A folding propeller blade swings on this pin. It sits between two hub plates: the lower is 4 mm thick with an 8.00 mm reamed hole, then comes a 10 mm gap, then the upper plate, 3 mm thick with a 6.1 mm hole. The blade's eye has an 8.15 mm bore and is centred 8.65 mm above the lower plate's underside.

At 6,300 rpm the blade pulls sideways with about 2 kN. It must still swing freely when the rotor stops. The upper plate has to come off to change a blade, while the pin stays with the lower one, and the plates must not pinch together at the pin. Only 1 mm is free below the lower plate. Rain and fertiliser reach it. Quantity: 24,000 a year.

Held in both plates, the pin shares the 2 kN as about 1 kN at each end. I turn it from 303 stainless in one chucking.

From below, a head 10 mm across and 0.8 thick stops it within the 1 mm that is free. The next 4 mm measure 8.04 mm and press into the lower plate, so the pin stays there. Above that it drops to 7.94 mm, and the blade's eye turns on it.

At 14 mm a shoulder carries the upper plate and keeps the gap at 10 mm. A 6 mm spigot enters the plate and ends 0.2 mm below its top, so an M4 screw in the spigot clamps the plate and not the pin. That thread makes the spigot the weakest section in shear: 15.7 mm² are left, which gives 64 MPa. The screw itself carries no blade load.

The model, in CadQuery:

```python
"""Pivot bush. Pressed through the hub base from below and seated in the cap, so that it carries the blade in double shear. The screw only draws the cap tight on its shoulder."""

import cadquery as cq

HUB_BASE_T = 4
HUB_CAP_T = 3
HUB_GAP = 10
PIVOT_D, PIVOT_HEAD, PIVOT_SPIGOT_D = 8, (10, 0.8), 6

PIVOT_SHOULDER, PIVOT_TAP = HUB_BASE_T + HUB_GAP, (4, 9.5, 12)  # thread, its depth, the drill's
PIVOT_TOP = PIVOT_SHOULDER + HUB_CAP_T - 0.2
PIVOT_PROFILE = [
    (PIVOT_SPIGOT_D / 2 - 0.3, PIVOT_TOP), (PIVOT_SPIGOT_D / 2, PIVOT_TOP - 0.3), (PIVOT_SPIGOT_D / 2, PIVOT_SHOULDER), (PIVOT_D / 2 - 0.03, PIVOT_SHOULDER), (PIVOT_D / 2 - 0.03, HUB_BASE_T + 0.4),
    (PIVOT_D / 2 + 0.02, HUB_BASE_T), (PIVOT_D / 2 + 0.02, 0), (PIVOT_HEAD[0] / 2, 0), (PIVOT_HEAD[0] / 2, -PIVOT_HEAD[1])]

bush = (
    cq.Workplane("XZ")
    .polyline([(0, PIVOT_TOP), *PIVOT_PROFILE, (0, -PIVOT_HEAD[1])])
    .close()
    .revolve(360, (0, 0, 0), (0, 1, 0))
    .faces(">Z")
    .workplane(origin=(0, 0, PIVOT_TOP))
    .cboreHole(3.3, PIVOT_TAP[0], PIVOT_TAP[1], PIVOT_TAP[2])
)

result = bush
```
